- Top of a robot's welded base drum, and the seat of its slewing ring.
- Drum: 580 mm outside, 9.5 mm wall, welded below.
- The ring's fixed inner race sits on top: 462 mm outside, with gear teeth inside whose tips lie on 378 mm. It takes 20 M12 screws on a 422 mm circle, which reach 18 mm below its seat.
- The ring's turning outer race is 550 mm across and starts 10 mm above the seat.
- A stop arm hangs through the middle and sweeps a circle of 181 mm radius there. Its toe runs round under this part, out to 271 mm radius, with its top 40 mm below the seat.
- Loads: 4 kN m of tilting, and 50 kN sideways when the turn hits its end stop.
- The ring needs a flat seat, or its balls bind.
- 60 a year.

This is a ring of S235 that bridges from the drum's wall in to the bolt circle, about 70 mm. Tilting loads the worst screw with 4 × 4,000 / (20 × 0.422) = 1.9 kN. On the 66 mm of ring that belongs to one screw, 28 mm thickness gives about 15 MPa, so the seat stays stiff. The sideways 50 kN is 2.5 kN a screw.

The outside matches the drum at 580 mm. The bore is 374 mm: it supports the race right to its tooth tips and clears the stop arm by 6 mm. The underside clears the arm's toe by 12 mm.

The blank is flame cut over-thick. Welding pulls it out of flat, so the seat is milled and ground on the finished base, and the 20 M12 holes are drilled and tapped afterwards. They go right through, which leaves chips a way out and gives the screws their 18 mm of thread.

The model, in OpenSCAD:

```openscad
// Drum flange. Its underside, on the drum, is z = 0; the ring's seat is z = 28.

$fn = 360;

function circle_of(d, count, start = 0) =
    [for (k = [0 : count - 1])
        let (a = start + k * 360 / count)
        d / 2 * [cos(a), sin(a)]];

DRUM_D = 580;
DRUM_FLANGE_T = 28;
WELL_D = 374;
INNER_BOLTS = circle_of(422, 20, 9);
INNER_BOLT_M = 12;

linear_extrude(DRUM_FLANGE_T)
    difference() {
        circle(d = DRUM_D);
        circle(d = WELL_D);
        for (p = INNER_BOLTS)
            translate(p)
                circle(d = INNER_BOLT_M);
    }
```
